Leaves that ride over a pool cleaner's 420 mm disc have to be gathered across most of its width and led to a window in the body's front wall, 40 mm wide and 27 to 38 mm above the floor; x runs rearwards from the foot's centre, and the window is at x = −24. The part hangs on the body's waist, which is 48 mm wide from x = −34 to 49 and has a barrel, about 30 mm wide, standing out behind that to x = 55, in a 3.7 mm gap between two ribs that lies 42.6 to 46.3 mm up, level ahead of x = 5 and then curving down about (5, −125), with a 4 mm wide upright web at x = −39 between the ribs. It must stay at least 16 mm above the floor beyond 124 mm radius, clear the disc's hub, whose top is 21.6 mm up, and a 110 mm flange above the hub that reaches 27 mm up, go on by hand over a 134 mm flange, survive knocks, chlorine and sun, and be made 20,000 times a year.

Knocks and fitting by hand over a flange call for a flexible part, so scoop and strap are moulded as one piece in TPU, with no fastener.

The scoop is a hood 372 mm across, with a 2.5 mm crown and skirts of 2.5 mm that thin to 2.1 mm where the front one slants most. Its front skirt is closed and its tips are open, so leaves enter at the ends and slide along the wings to an opening about 63 mm wide in front of the body's window. The skirt's lower edge stays 16 mm up and rises towards the middle, clear of the disc. The crown is part of a sphere of 1,000 mm radius, with three low ribs on each wing.

The strap is a closed loop, 3 mm thick, that follows the curved gap between the body's ribs with 0.7 mm to spare. Its opening is 48 mm wide, to fit the waist. A 4.4 mm notch at the front takes the 4 mm web and centres the scoop.

CAD program (FreeCAD, mm):

```python
"""Leaf scoop. A duct over the disc: leaves that ride over the disc slide out along its wings, and go in at the tips to the mouth under the body's nose."""

import math
import FreeCAD as App
import Part
from FreeCAD import Vector

WALL = 2.5
PANEL_Y = 24
NOSE = [(36, -36, 8), (76.5, -24, 18)]  # z, front and rear of the body's nose, which overhangs the window
SCOOP_KEY = (-39, 2)  # front and half width of the web between the lower ribs that centres the scoop
UPPER_FLANGE = (55, 51, 23.4, 27)
RIB_CENTRE = (5, -125)
HUB_Z = (15.5, 21.6)
SCOOP_Z, SCOOP_CROWN_R, SKIRT_Z = 46.3, 1000, 16
SCOOP_FRONT = [(-124, 0), (-120, 33), (-107, 64), (-84, 105), (-77, 150), (-72, 182)]
SCOOP_REAR = [(-20, 0), (-22, 35), (-28, 76), (-33, 112), (-41, 148), (-56, 179)]
SCOOP_TIP, SCOOP_EDGE_R, SCOOP_RIB_H = (-63, 186), 2, 0.7
SCOOP_RIBS = [((-106, 64), (-25, 37)), ((-84, 105), (-29, 84)), ((-76, 153), (-38, 139))]
SCOOP_OPEN = (31, 150, -68)  # its rear skirt runs between these two y; the wing is open from there to this x at its tip
TIE_R, TIE_Y, TIE_END = (168, 171), 30, 60  # the scoop's strap, a closed loop round the body's waist
TIE_BACK = (49.4, 55)  # x of the strap's inner edge at the waist's rear corners, and behind the barrel


def tan(angle):
    return math.tan(math.radians(angle))


def polygon(points):
    return Part.makePolygon(points + points[:1])


def spline(points):
    curve = Part.BSplineCurve()
    curve.interpolate(points)
    return curve.toShape()


def prism(height, *corners):
    """A polygon in the XY plane, extruded upwards; a corner (x, y, r) is rounded."""
    solid = Part.Face(polygon([Vector(corner[0], corner[1], 0) for corner in corners])).extrude(Vector(0, 0, height))
    for x, y, radius in [corner for corner in corners if len(corner) > 2]:
        middle = Vector(x, y, height / 2)
        solid = solid.makeFillet(radius, [e for e in solid.Edges if (e.CenterOfMass - middle).Length < 0.01])
    return solid


def drafted(corners, half, draft):
    """A prism that is largest on its sketch, the parting plane, and runs half to each side. The sketch is a convex polygon."""
    inward = []
    for before, corner, after in zip(corners[-1:] + corners[:-1], corners, corners[1:] + corners[:1]):
        u, v = (corner - before).normalize(), (after - corner).normalize()
        inward.append((v - u) * (tan(draft) / u.cross(v).Length))
    wires = []
    for z in (-half, 0, half):
        wires.append(polygon([corner + move * abs(z) + Vector(0, 0, z) for corner, move in zip(corners, inward)]))
    return Part.makeLoft(wires, True, True)


def waist_band(inner, outer, front, rear, y=0):
    """Seen from the side: a band between two arcs about the ribs' centre. It runs level ahead of it."""
    x, z = RIB_CENTRE

    def on(radius, at):
        return Vector(at, y, z + math.sqrt(radius ** 2 - (max(at, x) - x) ** 2))

    middle = (x + rear) / 2
    edges = [
        Part.LineSegment(on(inner, front), on(inner, x)),
        Part.Arc(on(inner, x), on(inner, middle), on(inner, rear)),
        Part.LineSegment(on(inner, rear), on(outer, rear)),
        Part.Arc(on(outer, rear), on(outer, middle), on(outer, x)),
        Part.LineSegment(on(outer, x), on(outer, front)),
        Part.LineSegment(on(outer, front), on(inner, front)),
    ]
    return Part.Face(Part.Wire([edge.toShape() for edge in edges]))


def under_crown(drop):
    """All that lies under the scoop's crown, lowered by drop."""
    ball = Part.makeSphere(SCOOP_CROWN_R - drop)
    ball.rotate(Vector(0, 0, 0), Vector(1, 0, 0), 90)
    ball.translate(Vector(0, 0, SCOOP_Z - SCOOP_CROWN_R))
    return ball.common(Part.makeBox(460, 460, 100, Vector(-230, -230, -40)))


def over_disc():
    """All that lies under the skirts' lower edge."""
    flange_r, flange_z = UPPER_FLANGE[0] + 2, UPPER_FLANGE[3] + 0.6
    corners = [(0, -40), (230, -40), (230, SKIRT_Z), (124, SKIRT_Z), (flange_r + 5, HUB_Z[1] + 2.5), (flange_r, flange_z), (0, flange_z)]
    return Part.Face(polygon([Vector(r, 0, z) for r, z in corners])).revolve(Vector(0, 0, 0), Vector(0, 0, 1), 360)


def wing(inset):
    """The scoop's plan as a drafted prism. Its front and rear edges are moved in along x by inset, so a slanting skirt comes out thinner than that."""
    wires = []
    for z in (SKIRT_Z - 2, SCOOP_Z + 3):
        shift = inset + (z - SKIRT_Z) * tan(1.5)
        front = [Vector(x + shift, y, z) for x, y in SCOOP_FRONT]
        rear = [Vector(x - shift, y, z) for x, y in SCOOP_REAR]
        front, rear = [[Vector(p.x, -p.y, z) for p in half[:0:-1]] + half for half in (front, rear)]
        tips = [Vector(SCOOP_TIP[0], side * (SCOOP_TIP[1] - shift), z) for side in (1, -1)]
        wires.append(Part.Wire([
            spline(front),
            Part.Arc(front[-1], tips[0], rear[-1]).toShape(),
            spline(rear[::-1]),
            Part.Arc(rear[0], tips[1], front[0]).toShape(),
        ]))
    return Part.makeLoft(wires, True, True)


def hood(inset):
    """The solid scoop, with its top edge rounded."""
    solid = wing(inset).common(under_crown(inset)).Solids[0]
    crown = [face for face in solid.Faces if isinstance(face.Surface, Part.Sphere)][0]
    return solid.makeFillet(SCOOP_EDGE_R - inset, crown.Edges)


def scoop_hollows(wall):
    """The room under the hood, and its openings: to the body in the middle, and to the pool at each tip."""
    inner, outer, tip = SCOOP_OPEN
    corners = [(-20, outer), (-20, 200), (tip, 200), (tip, outer + 20), (tip + 8, outer)]
    openings = [[Vector(-40, -inner - 1, 0), Vector(0, -inner - 1, 0), Vector(0, inner + 1, 0), Vector(-40, inner + 1, 0)]]
    openings += [[Vector(x, side * y, 0) for x, y in corners] for side in (-1, 1)]
    return wing(wall).multiFuse([drafted(opening, 60, 1) for opening in openings]).removeSplitter().common(under_crown(wall))


raised = hood(-SCOOP_RIB_H)
ribs = []
for front, rear in SCOOP_RIBS:
    for side in (-1, 1):
        a, b = Vector(front[0], side * front[1], 0), Vector(rear[0], side * rear[1], 0)
        length = (b - a).Length
        along = (b - a).normalize()
        across = Vector(-along.y, along.x, 0)
        corners = [(-10, -1.5), (length - 3, -1.5), (length - 3, 1.5), (-10, 1.5)]
        ribs.append(drafted([a + along * x + across * y for x, y in corners], 50, 1).common(raised))
scoop = hood(0).multiFuse(ribs).removeSplitter()
scoop = scoop.cut(scoop_hollows(WALL))
scoop = scoop.cut(over_disc()).removeSplitter()

# Its strap is buttoned over the foot before the disc goes on, and lies between the body's lower ribs
loop = waist_band(*TIE_R, -26, TIE_END + 1, -TIE_Y - 1).extrude(Vector(0, 2 * TIE_Y + 2, 0))
loop = loop.common(prism(60, (-30, -TIE_Y), (TIE_END, -TIE_Y, 12), (TIE_END, TIE_Y, 12), (-30, TIE_Y)))
scoop = scoop.fuse(loop).removeSplitter()
key, nose_x, (corner, back) = SCOOP_KEY[1] + 0.2, NOSE[0][1] + 1.5, TIE_BACK
side = [(SCOOP_KEY[0] - 0.3, key), (nose_x, key), (nose_x, PANEL_Y, 15), (corner, PANEL_Y, 0.8), (corner, PANEL_Y - 3), (back, PANEL_Y - 10)]
scoop = scoop.cut(prism(60, *[(x, -y, *r) for x, y, *r in side], *side[::-1])).removeSplitter()

result = scoop
Part.show(result)
```
